Datum: the idler wheel's axis, and the hull's outer face.

- Job: guide the sliding plate that carries a track's front idler, and anchor the two rods that push it forward.
- Sliding plate: 15 mm thick (±0.6), between 5 and 20 mm from the hull. Its tongue is 52 mm wide and reaches from 10 to 199 mm behind the axis.
- Rods: M10, 40 mm above and below the axis, 12.5 mm from the hull. They are turned to set the track and must then stay put. Their collars lie between 44 and 51 mm behind the axis.
- Outside, a 5 mm steel lid closes the guide, 20 mm from the hull.
- Hull: flat 12 mm aluminium plate.
- Load at the idler, 75 mm outboard of the plate's middle: 4 kN rearward, 2 kN upward.
- Mud and salt; two per robot, 80 a year.

The load hangs 75 mm outboard, so 4 kN twists the sliding plate with 300 N m. A long guide keeps the forces down: the block is 130 mm long and holds 122 mm of tongue, which makes about 2.5 kN at each end. The 2 kN upward also rolls the plate with 150 N m. Over the tongue's 52 mm width that needs 2.9 kN, so lid and floor must each bear about 2.9 kN, at opposite corners of the tongue. The same 2 kN acts 77 mm ahead of the block, and presses the tongue's edges on the channel's sides with 2 x 199 / 122 = 3.3 kN at the front and 1.3 kN at the rear. Even on 5 mm of length and the plate's 15 mm thickness, 3.3 kN is only 44 MPa, which 6061 bears easily.

The block is cut from 20 mm 6061 plate, and the channel is milled into it. The channel is 52.5 mm wide for the 52 mm tongue. Its depth of 15.8 mm still passes a plate that is 0.6 mm over size. The 4.2 mm floor is thin, but it lies flat on the hull.

Overall the block is 104 mm high. That leaves room for two rows of five M6 screws, which clamp lid and block to the hull together.

The rods screw into M10 threads 30 mm deep in the front face, so they still hold well when they are turned out to tighten the track. An M6 set screw from above and one from below lock them.

The model, in CadQuery:

```python
"""Tensioner block. Its channel guides the idler carrier's tongue, and takes the moment of the overhung wheel.
x points forward, y is vertical and z points away from the hull; the idler's axis is at x = 533, y = 0, and the hull's outer face at z = 195."""

import cadquery as cq

HULL_HALF = 195
AXLE_FACE = 215
TONGUE_PLAY = 0.8
CRANK_PLATE = 15
TENSIONER_X = (326, 456)
TENSIONER_HALF = 52
TONGUE_HALF = 26
ROD_Z = 40
PITCH = {10: 1.5}
CLEARANCE = {6: 6.6}

TENSIONER_SCREWS = [(x, y) for x in range(336, 413, 19) for y in (-36, 36)]
AXLE_BACK, ROD_Y = AXLE_FACE - CRANK_PLATE, AXLE_FACE - CRANK_PLATE / 2

length = TENSIONER_X[1] - TENSIONER_X[0]
middle = sum(TENSIONER_X) / 2

part = (
    cq.Workplane("XY", origin=(middle, 0, HULL_HALF))
    .rect(length, 2 * TENSIONER_HALF)
    .extrude(AXLE_FACE - HULL_HALF)
    .edges("|Z")
    .fillet(5)
)
channel = (
    cq.Workplane("XY", origin=(middle, 0, AXLE_BACK - TONGUE_PLAY))
    .rect(length, 2 * (TONGUE_HALF + 0.25))
    .extrude(AXLE_FACE - AXLE_BACK + TONGUE_PLAY)
)
part = part.cut(channel)

part = (
    part.copyWorkplane(cq.Workplane("XY", origin=(0, 0, AXLE_FACE)))
    .pushPoints(TENSIONER_SCREWS)
    .hole(CLEARANCE[6])
)

# Threaded holes; a blind one is drilled two pitches further.
rods = [(-ROD_Z, 0), (ROD_Z, 0)]
part = (
    part.copyWorkplane(cq.Workplane("YZ", origin=(TENSIONER_X[1], 0, ROD_Y)))
    .pushPoints(rods)
    .hole(10, 30)
    .pushPoints(rods)
    .hole(10 - PITCH[10], 30 + 2 * PITCH[10])
)
for side in (-1, 1):
    lock = (
        cq.Workplane("XZ", origin=(TENSIONER_X[1] - 7, side * (ROD_Z + 5 + 8), ROD_Y))
        .circle(6 / 2)
        .extrude(side * 13)
    )
    part = part.cut(lock)

result = part
```
